The battery rails of a drone end in sockets on its tubular legs. Each socket covers one side of the leg; this cap covers the other, and the two grip the tube between them.

From the point where the leg's axis (x) meets the rail's axis (z, toward the rail):

- Leg: 12.7 mm tube, hard temper, which must not be heated.
- The socket's half ends at z = 0.2 and is 34 mm long.
- An M3 screw runs along z through cap, leg and socket.
- A power line slides along the leg on its +y side. Nothing may stand out beyond the tube there.
- Load: 50 N per joint, from the battery in a hard landing.
- Outdoor use; 160 a year.

Welding would soften the leg, so the cap is bonded to it and held by the screw.

It is a 34 mm length of 6061 tube, 15.9 mm outside with a 1.5 mm wall, milled open. The bore of 12.9 mm leaves room for a thin layer of adhesive.

The cap stops 0.2 mm short of the middle, so cap and socket never touch before they grip the leg. On the +y side the cap is cut back further, to z = −5.2. There its outer surface reaches y = √(7.94² − 5.2²) = 6.00 mm, 0.35 mm within the leg's own 6.35. It needs that room: the screw has 0.2 mm of play to each side in its hole, so the cap can sit turned by 1.6° on the leg, with this edge at 6.1 mm. A cut to z = −4.8 would keep the edge within the leg only while the cap sits straight; turned so, it would be at 6.45 mm, 0.1 mm out in the wire's way.

About 470 mm² of bond is left for a 50 N load. The single 3.4 mm hole in the middle takes the screw, which also holds the joint while the adhesive sets.

The model, in CadQuery:

```python
"""Socket cap."""

import cadquery as cq

INCH = 25.4
CLEAR = {2.5: 2.9, 3: 3.4, 4: 4.5, 5: 5.5}
TEE_D, TEE_WALL, TEE_L, TEE_GAP, TEE_OPEN = 5 / 8 * INCH, 1.5, 34, 0.2, 5.2  # the two halves of the sleeve round a leg


def tee_half(body, side):
    """Cuts a sleeve along x down to the half on that side of z. It leaves the leg bare on +y, where the conductor slides."""
    bore = cq.Workplane("YZ").circle(TEE_D / 2 - TEE_WALL).extrude(TEE_L, both=True)
    other_half = cq.Workplane("XY").box(2 * TEE_L, 2 * TEE_D, TEE_D).translate((0, 0, side * (TEE_GAP - TEE_D / 2)))
    opening = cq.Workplane("XY").box(2 * TEE_L, TEE_D, TEE_OPEN).translate((0, TEE_D / 2, side * TEE_OPEN / 2))
    return body.cut(bore).cut(other_half).cut(opening)


sleeve = cq.Workplane("YZ").circle(TEE_D / 2).extrude(TEE_L / 2, both=True)
screw_hole = cq.Workplane("XY").circle(CLEAR[3] / 2).extrude(20, both=True)

result = tee_half(sleeve, -1).cut(screw_hole)
```
